This ring joins the tool reducer of a robot to its wrist housing and also holds the bearing housing of the reducer's input shaft. z = 0 is the wrist housing's front face; z points to the tool.

- Wrist housing: outside 114, register bore 92 × 7 deep, eight M4 on a 103 circle, the first at 22.5°; screwed from the tool's side, heads 7 across
- Reducer: seat at z 31, flange 93 across, body 72 reaching 8 behind the seat, eight M5 on 82 from 0°
- Input bearing housing: flange 72 across and 6 thick, seat at z 8, six M4 on 58 from 0°, with a 38 mm tube passing on into the wrist
- Reducer and input shaft must share one axis
- Grease behind the ring must not leak through threads
- A 6 mm zero groove on the rim, at 90°
- 96 N m of torque at peak, 37 N m of bending from the load
- 300 a year

The shared axis decides the design. One 72 mm bore, from z 8 to 31, centres both the input's flange and the reducer's body, so their alignment comes from one cut. The part is round, which makes turning from 6061-T6 bar the plain choice; drilling and tapping follow on the mill. It is light, and clear anodising protects it.

A 92 mm spigot, 6 mm long, centres the ring on the wrist. The floor under the input's flange is 14 mm thick, counted with the spigot, so its M4 threads end blind and hold the grease. A 42 mm hole lets the tube through.

The outside is 114 mm up to z 17, flush with the wrist, then 94 mm, just over the reducer's flange. This step frees the M4 heads, which sit in 8 mm pockets at z 12. Between bore and step 11 mm of wall remains for the reducer's M5 threads.

The part in CadQuery (millimetres):

```python
"""Gearbox adapter."""

import math
import cadquery as cq

DRILL_POINT = 140
ZERO_WIDTH = 6  # an axis stands at zero when a gauge of this size fits the groove or hole in both of its links
PITCH = {3: 0.5, 4: 0.7, 5: 0.8, 6: 1, 8: 1.25, 10: 1.5, 12: 1.75, 16: 2}
TAP_DRILL = {3: 2.5, 4: 3.3, 5: 4.2, 6: 5, 8: 6.8, 10: 8.5, 12: 10.2, 16: 14}
CLEAR = {3: 3.4, 4: 4.5, 5: 5.5, 6: 6.6, 8: 9, 10: 11, 12: 13.5, 16: 18}

J6_UNIT_PCD, J6_UNIT_COUNT, J6_UNIT_BODY = 82, 8, 72
NOSE_R = 57
NOSE_PILOT = 92
NOSE_PCD, NOSE_COUNT = 103, 8
SPIGOT_PLAY, BREAK = 0.04, 0.5  # off the shaft of a pilot; broken edges
ADAPTER_STEP, ADAPTER_LENGTH, ADAPTER_RIM, ADAPTER_SPIGOT, ADAPTER_SCREW_Z = 94, 31, 17, 6, 12  # z = 0 on the wrist housing
ADAPTER_POCKET = 8
ADAPTER_ZERO_LENGTH, ADAPTER_ZERO_DEPTH = 6, 8
ADAPTER_FLOOR, ADAPTER_BORE = 8, 42
PINION_HOUSING_PCD, PINION_HOUSING_COUNT = 58, 6


def ring(z, pcd, count, start=0):
    """Places evenly round a bolt circle."""
    return cq.Workplane("XY", origin=(0, 0, z)).polarArray(pcd / 2, start, 360, count)


def tapped(places, d, depth):
    """Blind threads, drilled three pitches deeper, that end in the drill's point."""
    drill = TAP_DRILL[d] / 2
    bottom = depth + 3 * PITCH[d]
    point = drill / math.tan(math.radians(DRILL_POINT / 2))
    hole = (
        cq.Workplane("XZ")
        .polyline([(0, -bottom - point), (drill, -bottom), (drill, -depth), (d / 2, -depth), (d / 2, 0), (0, 0)])
        .close()
        .revolve(360, (0, 0, 0), (0, 1, 0))
        .val()
    )
    return places.eachpoint(lambda loc: hole.moved(loc), True)


spigot, bore = (NOSE_PILOT - SPIGOT_PLAY) / 2, J6_UNIT_BODY / 2

adapter = (
    cq.Workplane("XZ")
    .polyline([
        (ADAPTER_BORE / 2, -ADAPTER_SPIGOT),
        (spigot, -ADAPTER_SPIGOT),
        (spigot, 0),
        (NOSE_R, 0),
        (NOSE_R, ADAPTER_RIM),
        (ADAPTER_STEP / 2, ADAPTER_RIM),
        (ADAPTER_STEP / 2, ADAPTER_LENGTH),
        (bore, ADAPTER_LENGTH),
        (bore, ADAPTER_FLOOR),
        (ADAPTER_BORE / 2, ADAPTER_FLOOR),
    ])
    .close()
    .revolve(360, (0, 0, 0), (0, 1, 0))
)

# broken edges: gearbox end, rim, spigot and the top of the bore
adapter = adapter.faces(">Z").edges().chamfer(BREAK)
adapter = adapter.edges(cq.selectors.RadiusNthSelector(-1)).chamfer(BREAK)
adapter = adapter.faces("<Z").edges(cq.selectors.RadiusNthSelector(-1)).chamfer(BREAK)
adapter = adapter.edges(cq.selectors.RadiusNthSelector(0)).edges(">Z").chamfer(BREAK)

# screws to the wrist housing, with pockets for their heads
adapter = adapter.cut(ring(ADAPTER_SCREW_Z, NOSE_PCD, NOSE_COUNT, 22.5).circle(ADAPTER_POCKET / 2).extrude(ADAPTER_LENGTH))
adapter = adapter.cut(ring(ADAPTER_SCREW_Z, NOSE_PCD, NOSE_COUNT, 22.5).circle(CLEAR[4] / 2).extrude(-ADAPTER_SCREW_Z))

# threads for the gearbox case and the pinion housing
adapter = adapter.cut(tapped(ring(ADAPTER_LENGTH, J6_UNIT_PCD, J6_UNIT_COUNT), 5, 10.5))
adapter = adapter.cut(tapped(ring(ADAPTER_FLOOR, PINION_HOUSING_PCD, PINION_HOUSING_COUNT), 4, 9))

# zero groove, open at the rim
zero_groove = (
    cq.Workplane("XY", origin=(0, NOSE_R - 2 + ADAPTER_ZERO_LENGTH / 2, ADAPTER_RIM - ADAPTER_ZERO_DEPTH))
    .slot2D(ADAPTER_ZERO_LENGTH + ZERO_WIDTH, ZERO_WIDTH, 90)
    .extrude(ADAPTER_ZERO_DEPTH + 1)
)
adapter = adapter.cut(zero_groove)

result = adapter
```
